This part forms the rear, top and front of a bench machine's outer shell, between two side plates. Datum: x from the centre line, y from the rear face, z from the bench.

- Side plates, 3 mm thick, have edges through (y, z) = (0, 20), (0, 251), (27, 303), (544, 303), (682, 104), (664, 20). Their outer faces are 533 apart, and lean in 9.8° above the line from (0, 251) to (682, 104).
- A deck of 457 × 459, corner radius 14, lies flush in the top from y = 54.5.
- Rear socket frame: opening x = −11 to 140, z = 32 to 113.
- Screen on the slope, centred 122.5 below the top edge: flange 280 × 208, body 250 × 180 passing through, six M3 screws at ±148 across and 0, ±90 along.
- Two 22 mm buttons at x = ±225, 41 below the nose edge.
- Wiped clean of oil and slurry; 30 a year.

The outline is a chain of flat faces, so one 3 mm sheet of 5052-H32 can be laser cut and folded four times. No seam crosses the top, and no press tool is needed. The alloy folds and welds well, and weighs a third of steel. Powder coating follows once the shell is welded.

The folds have an outside radius of 6 mm, and 12 mm at the top front edge. The long edges follow the inner faces of the side plates, so the blank is narrowest at the top front edge and widens again towards the nose.

The deck opening leaves 1 mm all round. Beside its front corners only about 7 mm of sheet remains, so the wrap must be handled with care until the sides are on. Left open, the 1 mm gap would let oil and slurry wiped across the top run through at the front and drip onto the mains-fed power supply below. So once the deck is screwed down, the gap is filled flush with non-sag polyurethane sealant all round, which must cure before the machine is used. To lift the deck again, the sealant is cut with a knife; it must be renewed each time.

The screen opening is 254 × 184 mm. It clears the body by 2 mm and leaves 12 to 13 mm under the flange. The buttons get 22.3 mm holes.

The part in CadQuery (millimetres):

```python
"""Base wrap. Rear wall, shoulder, top, sloping front and chin, folded from one blank."""

import math
import cadquery as cq

CLEAR = {2.5: 2.9, 3: 3.4, 4: 4.5, 5: 5.5, 6: 6.6, 8: 9}
WIDTH, WALL, BEND = 533, 3, 6  # BEND: outside radius
SKIRT_Z, SHOULDER_Z, DECK_Z = 20, 251, 303
SHOULDER_Y, BROW_Y, BROW_R = 27, 544, 12
NOSE_Y, NOSE_Z, CHIN_Y = 682, 104, 664
CREASE_ANGLE = 9.8
CREASE_R = 15
DECK_W, DECK_Y0, DECK_Y1, DECK_R, DECK_GAP = 457, 54.5, 513.5, 14, 1  # GAP: filled with sealant once the deck is screwed down
PORT_X0 = -11
PORT_X1 = 140
PORT_Z0 = 32
PORT_Z1 = 113
BEZEL_DROP = 122.5
SCREEN_WAY = (254, 184)
STOP_X = -225
STOP_DROP = 41

SCREEN = cq.Plane((0, BROW_Y, DECK_Z), (1, 0, 0), (0, DECK_Z - NOSE_Z, NOSE_Y - BROW_Y))
CHIN = cq.Plane((0, NOSE_Y, NOSE_Z), (1, 0, 0), (0, NOSE_Z - SKIRT_Z, CHIN_Y - NOSE_Y))

BASE_PROFILE = [(0, SKIRT_Z), (0, SHOULDER_Z), (SHOULDER_Y, DECK_Z), (BROW_Y, DECK_Z), (NOSE_Y, NOSE_Z), (CHIN_Y, SKIRT_Z)]
CREASE = cq.Plane((0, 0, SHOULDER_Z), (1, 0, 0), (0, -NOSE_Y, SHOULDER_Z - NOSE_Z))  # square to the line on which the sides fold

# The section between the side walls, inside their thickness
side = WIDTH / 2 - WALL
fold = -WALL * math.tan(math.radians(CREASE_ANGLE / 2))
lean = 250 * math.tan(math.radians(CREASE_ANGLE))
inner = [(-side, -300), (-side, fold), (-side + lean, fold + 250)]

between = (
    cq.Workplane(CREASE)
    .workplane(offset=-2 * NOSE_Y)
    .polyline(inner + [(-u, v) for u, v in inner[::-1]])
    .close()
    .extrude(4 * NOSE_Y)
    .edges(cq.selectors.ParallelDirSelector(CREASE.zDir))
    .edges(">>Z[1]")
    .fillet(CREASE_R - WALL)
)
form = (
    cq.Workplane("YZ", origin=(-WIDTH / 2, 0, 0))
    .polyline(BASE_PROFILE)
    .close()
    .extrude(WIDTH)
    .edges("|X")
    .filter(lambda e: e.Center().z > SKIRT_Z + 1 and abs(e.Center().y - BROW_Y) > 1)
    .fillet(BEND)
    .edges(cq.selectors.NearestToPointSelector((0, BROW_Y, DECK_Z)))
    .fillet(BROW_R)
    .intersect(between)
)

skin = [f for f in form.faces().vals() if abs(f.normalAt().x) < 0.1 and f.Center().z > SKIRT_Z + 1]
panels = [cq.Solid.makeSolid(f.thicken(-WALL).Shells()[0]) for f in skin]
wrap = cq.Workplane(obj=panels[0].fuse(*panels[1:]).clean())

deck = (
    cq.Workplane("XY", origin=(0, (DECK_Y0 + DECK_Y1) / 2, DECK_Z - WALL))
    .rect(DECK_W + 2 * DECK_GAP, DECK_Y1 - DECK_Y0 + 2 * DECK_GAP)
    .extrude(WALL)
    .edges("|Z")
    .fillet(DECK_R + DECK_GAP)
)
port = (
    cq.Workplane("XY")
    .box(PORT_X1 - PORT_X0, WALL, PORT_Z1 - PORT_Z0, centered=False)
    .edges("|Y")
    .fillet(2)
    .translate((PORT_X0, 0, PORT_Z0))
)
window = (
    cq.Workplane(SCREEN)
    .center(0, BEZEL_DROP)
    .rect(*SCREEN_WAY)
    .extrude(-WALL)
    .edges(cq.selectors.ParallelDirSelector(SCREEN.zDir))
    .fillet(3)
)
bezel_holes = (
    cq.Workplane(SCREEN)
    .center(0, BEZEL_DROP)
    .rarray(2 * 148, 90, 2, 3)
    .circle(CLEAR[3] / 2)
    .extrude(-WALL)
)
buttons = (
    cq.Workplane(CHIN)
    .pushPoints([(STOP_X, STOP_DROP), (-STOP_X, STOP_DROP)])
    .circle(22.3 / 2)  # IEC 60947-5-1, 22 mm
    .extrude(-WALL)
)

result = wrap.cut(deck).cut(port).cut(window).cut(bezel_holes).cut(buttons)
```
